A gripper's sliding jaw hangs from two linear guide carriages that sit too high for it. Fill the gap at each.

Datum is the jaw's top face, centred on the guide. The carriage's mounting face lies 44 mm above. It has four M8 threads, 12 mm deep, at ±20 mm across the travel and ±30 along it. The jaw is 40 mm wide along the travel and is held by two M10 screws from below, at ±18 mm across the travel.

Gripping tilts the jaw along the travel with about 390 N m at each carriage. The two faces must be parallel, or the guides will bind. Weight rides on a robot arm. With two in each gripper, we need 400 a year.

The filler is a block, 60 x 90 x 44 mm, of aluminium 6061-T6: about 0.6 kg, a third of steel.

The tilt has to pass through both joints. At the jaw, the two M10 screws work over half its width, 20 mm, so they share 19.5 kN. Their threads are 22 mm deep, more than twice the screw's diameter, as aluminium needs. At the carriage, the screws are 60 mm apart along the travel, and a pair sees only 6.5 kN.

Both sets of screws come from below. The M8 heads therefore sink 14 mm into the block, clear of the jaw's face, and the block is screwed to its carriage before the jaw is hung on.

It is sawn from flat bar with stock left on the height. Both faces are then milled, which makes them parallel and sets the 44 mm. Paint finishes the four sides only. Both milled faces are masked, and their holes with them, as paint there would upset the 44 mm and creep until the screws lose their grip.

The model, in build123d:

```python
"""Jaw riser."""

from typing import NamedTuple
from build123d import *

PITCH = {3: 0.5, 4: 0.7, 5: 0.8, 6: 1, 8: 1.25, 10: 1.5, 12: 1.75, 16: 2, 20: 2.5}
TAP_DRILL = {3: 2.5, 4: 3.3, 5: 4.2, 6: 5, 8: 6.8, 10: 8.5, 12: 10.2, 16: 14, 20: 17.5}
REAM_DRILL = {10: 9.9, 20: 19.5, 25: 24.5}
CLEARANCE = {3: 3.4, 4: 4.5, 5: 5.5, 6: 6.6, 8: 9, 10: 11, 12: 13.5, 16: 17.5, 20: 22}
FLIP = Rot(180, 0, 0)
ON_FLOOR = (Align.CENTER, Align.CENTER, Align.MIN)


def grid_of(xs, ys, z=0):
    return [Pos(x, y, z) for x in xs for y in ys]


def both(size):
    return -size, size


def flipped(places):
    return [place * FLIP for place in places]


class Cut(NamedTuple):
    """A machined round feature. Its place lies at the mouth, with Z out of the metal."""

    kind: str
    at: Location
    d: float
    depth: float
    through: bool = True
    sink: float = 0
    pitch: float = 0


def cleared(places, thread, depth, sunk=False):
    return [Cut("drill", at, CLEARANCE[thread], depth, True, round(2.24 * thread, 2) * sunk) for at in places]


def tapped(places, thread, depth, through=False, pitch=0):
    return [Cut("tap", at, thread, depth, through, 0, pitch or PITCH[thread]) for at in places]


def spotfaced(places, d, depth):
    return [Cut("flat", at, d, depth, False) for at in places]


def cut_solid(cut):
    r, depth = cut.d / 2, cut.depth
    mouth = max(cut.sink / 2, r)
    points = [(0, 0), (mouth, 0), *([(r, r - mouth)] if cut.sink else []), (r, -depth)]
    if cut.kind in ("tap", "ream") and not cut.through:
        step = depth if cut.kind == "tap" else drill_depth(cut) - 0.02
        points[-1], r = (r, -step), (TAP_DRILL if cut.kind == "tap" else REAM_DRILL)[cut.d] / 2
        points += [(r, -step), (r, -drill_depth(cut))]
        depth = drill_depth(cut) + 0.6 * r
    elif cut.kind == "drill" and not cut.through:
        points[-1], depth = (r, -drill_depth(cut)), drill_depth(cut) + 0.6 * r
    section = Face(Wire.make_polygon([(x, 0, z) for x, z in points + [(0, -depth)]]))
    return Solid.revolve(section, 360, Axis.Z).moved(cut.at)


def drill_depth(cut):
    """A blind hole is drilled deeper than it is tapped or reamed."""
    return cut.depth + (2 * cut.pitch if cut.kind == "tap" else 2 if cut.through else 0.6)


def machine(cuts):
    """Takes the holes and seats out of the piece that is being built."""
    add([cut_solid(cut) for cut in cuts], mode=Mode.SUBTRACT)


def make_block(length, width, height, cuts, edge=2):
    with BuildPart() as block:
        Box(length, width, height, align=ON_FLOOR)
        if edge:
            chamfer(block.edges().filter_by(Axis.Z), edge)
        machine(cuts)
    return block.part


RISER_SIZE = (60, 90, 44)
HANGER_SCREWS = grid_of(both(18), [0])
BLOCK_SCREWS = grid_of(both(20), both(30))
RISER_SINK = 14
RISER_CUTS = spotfaced(flipped(BLOCK_SCREWS), 15, RISER_SINK) + cleared(flipped(BLOCK_SCREWS), 8, RISER_SIZE[2]) + tapped(flipped(HANGER_SCREWS), 10, 22)

result = make_block(*RISER_SIZE, RISER_CUTS, 0)
```
